- Pane through which the user watches a sample being coated in ultra-high vacuum.
- At least 120 mm of clear view.
- It sits in a thin Kovar sleeve: bore 142, with a ledge below that is open to 136. The corner between bore and ledge has a radius of 1.2.
- Measured from the window frame's sealing face, the ledge is at 1 and the frame's outer face at 22. The pane stays between them. The sleeve's wall runs straight up to 19.5.
- Load: 1 bar from outside, 0.1 x π x 71² = 1.6 kN, for years on end.
- Allowed tension in the middle of a brittle pane: 7 MPa.
- Baked at up to 200 °C, together with the sleeve. The seal between them may not be rubber or plastic.
- 25 a year.

Long-term tension decides the thickness. A disc held at its rim carries about 1.24 x 0.1 x (71 / t)² in the middle. At 9 mm that is 7.7 MPa, over the limit of 7. At 12 mm it is 4.3, which leaves a margin for scratches.

The material is borosilicate glass, in a sealing grade whose expansion matches Kovar. The rim can then be fused to the sleeve, and the seal is glass on metal. A grade that shrinks differently would crack as it cools.

The disc is cut from polished plate, and its rim is ground before it is fused in:

- 142 across once fused, to the sleeve's bore. The blank is ground 0.1 smaller, so that it drops in, and the softened glass closes the gap.
- A 1.2 radius on the lower edge, so that the pane beds on the ledge and not on the sleeve's bend.
- A 0.5 chamfer on the upper edge, which would chip if left sharp.

Between them 10.3 mm of straight rim remains for the seal. The ledge leaves 136 clear.

Fusing softens the glass and spoils its polish. The pane is therefore annealed in its sleeve, and both faces are polished again. The plate starts thick enough to leave 12 mm after that.

The model, in FreeCAD:

```python
"""Window. z = 0 is its underside, which lies on the sleeve's ledge, 1 above the frame's sealing face; z points to the outside air."""

import FreeCAD as App
import Part
from FreeCAD import Vector

EDGE = 0.5
WINDOW_D = 142
WINDOW_T = 12
SLEEVE_BEND = 1.2


def rims(shape, d, z):
    """The circular edges of that diameter, at that height."""
    return [e for e in shape.Edges if isinstance(e.Curve, Part.Circle) and abs(2 * e.Curve.Radius - d) < 1e-4 and abs(e.Curve.Center.z - z) < 1e-4]


window = Part.makeCylinder(WINDOW_D / 2, WINDOW_T)
window = window.makeFillet(SLEEVE_BEND, rims(window, WINDOW_D, 0))
window = window.makeChamfer(EDGE, rims(window, WINDOW_D, WINDOW_T))

result = window
Part.show(result)
```
